The carrier hangs on the stem of a vacuum gate valve, between two gate plates 8.9 mm apart, and pushes the balls that spread them. We make 600 valves a year.

Datum: the plates' centre during travel; y points to the stem.

- **Balls:** Ø6, in touching pairs front to back, at (±15, 31), (±24.3, 22.6), (±24.3, -12.6) and (±15, -21).
- **Stem:** a fork with a 9.2 mm gap, its closed end at y = 64; Ø7.96 pin at y = 54.
- **Stop block:** 24 mm wide up to y = 23, with 45° shoulders down to a 14 mm leg that starts at y = -10 and runs out below. It hangs by its shoulders and must slide up 5 mm, then stop.
- **Roller pins:** Ø4.02, pressed 8 mm into both sides at y = -12 and 37.
- **Tracks:** inner faces at x = ±43.5.

Thrust from the stem reaches 8.2 kN. High vacuum, so no trapped air.

One flat 304 plate, 8.8 mm thick, does all of this and can be milled, drilled and reamed from its faces and edges. It clears each gate plate by 0.05 mm. Each ball's widest section lies 1.4 mm inside the face, so the Ø6.1 through holes hold the pairs while letting them turn.

The window follows the stop block with 0.15 mm of side play. Its 45° shoulders lift the block, and its top edge at y = 28 allows the 5 mm and then takes the thrust. The window is open below, where the block's leg comes out.

A 24 mm wide tongue enters the stem's fork. Its Ø8 eye bears 8,200 / (8 × 8.8) = 116 MPa.

At 86 mm wide, the plate runs 0.5 mm clear of each track. The roller pins' holes are 12 mm deep, and a Ø3 cross hole at the end of each lets out the air behind the pin.

CAD program (FreeCAD, mm):

```python
"""Carrier."""

from math import cos, radians, sin, tan
import FreeCAD as App
import Part
from FreeCAD import Vector

RIDGE_TOP = 11
PORT_Z = 52
OVERRUN = 5
BALL_HOLE = 6.1
BALL_R = 30
BALLS = [(i * BALL_R * cos(radians(a)), BALL_R * sin(radians(a)) + OVERRUN) for i in (-1, 1) for a in (-60, -36, 36, 60)]
CARRIER_W, CARRIER_T, CARRIER_R, CARRIER_TOP = 86, 8.8, 4.5, 45
CARRIER_TOE, CARRIER_HIP = (18, -33), (32, -20)
TONGUE_W, TONGUE_TOP, EYE_AT, EYE_D = 24, 62, 54, 8
VENT_D, VENT_X = 3, 31
BLOCK_W = 24
BLOCK_LEG = 14
BLOCK_R = 3.5
BLOCK_TOP, BLOCK_NECK, BLOCK_PLAY = 23, -10, 0.15
BLOCK_TOE = RIDGE_TOP - PORT_Z  # lower end of the block's leg, 8 mm below the carrier's lower edge
ROLLER, ROLLER_AT = (4, 5.6, 9, 2.5), (-12, 37)  # 618/4: bore, inner ring, outside, width


def rounded_outline(half, r):
    """Face from the right half of an outline and its mirror image, all corners rounded."""
    points = [Vector(x, y, 0) for x, y in half + [(-x, y) for x, y in reversed(half)]]
    corners = []
    for i, p in enumerate(points):
        u = (points[i - 1] - p).normalize()
        v = (points[(i + 1) % len(points)] - p).normalize()
        a = u.getAngle(v) / 2
        middle = p + (u + v).normalize() * (r / sin(a) - r)
        corners.append((p + u * (r / tan(a)), middle, p + v * (r / tan(a))))
    edges = []
    for i, (start, middle, end) in enumerate(corners):
        edges.append(Part.makeLine(corners[i - 1][2], start))
        edges.append(Part.Arc(start, middle, end).toShape())
    return Part.Face(Part.Wire(edges))


def block_outline(play=0, top=BLOCK_TOP):
    """The stop block hangs in the carrier by its sloping shoulders."""
    leg, head = BLOCK_LEG / 2 + play, BLOCK_W / 2 + play
    half = [(leg, BLOCK_TOE), (leg, BLOCK_NECK + play), (head, BLOCK_NECK + play + head - leg), (head, top)]
    return rounded_outline(half, BLOCK_R)


def carrier_window():
    return block_outline(BLOCK_PLAY, BLOCK_TOP + OVERRUN)


def carrier_outline():
    half = [CARRIER_TOE, CARRIER_HIP, (CARRIER_W / 2, CARRIER_HIP[1]), (CARRIER_W / 2, CARRIER_TOP),
            (TONGUE_W / 2, CARRIER_TOP), (TONGUE_W / 2, TONGUE_TOP)]
    return rounded_outline(half, CARRIER_R)


def hole(x, y, d):
    return Part.makeCylinder(d / 2, 2 * CARRIER_T, Vector(x, y, -CARRIER_T))


carrier = carrier_outline().translated(Vector(0, 0, -CARRIER_T / 2)).extrude(Vector(0, 0, CARRIER_T))
carrier = carrier.cut(carrier_window().translated(Vector(0, 0, -CARRIER_T)).extrude(Vector(0, 0, 2 * CARRIER_T)))
for x, y in BALLS:
    carrier = carrier.cut(hole(x, y, BALL_HOLE))
carrier = carrier.cut(hole(0, EYE_AT, EYE_D))
for side in (-1, 1):
    for y in ROLLER_AT:
        carrier = carrier.cut(hole(side * VENT_X, y, VENT_D))  # vents the roller pin's hole
        carrier = carrier.cut(Part.makeCylinder(ROLLER[0] / 2, CARRIER_W / 2, Vector(side * VENT_X, y, 0), Vector(side, 0, 0)))

result = carrier
Part.show(result)
```
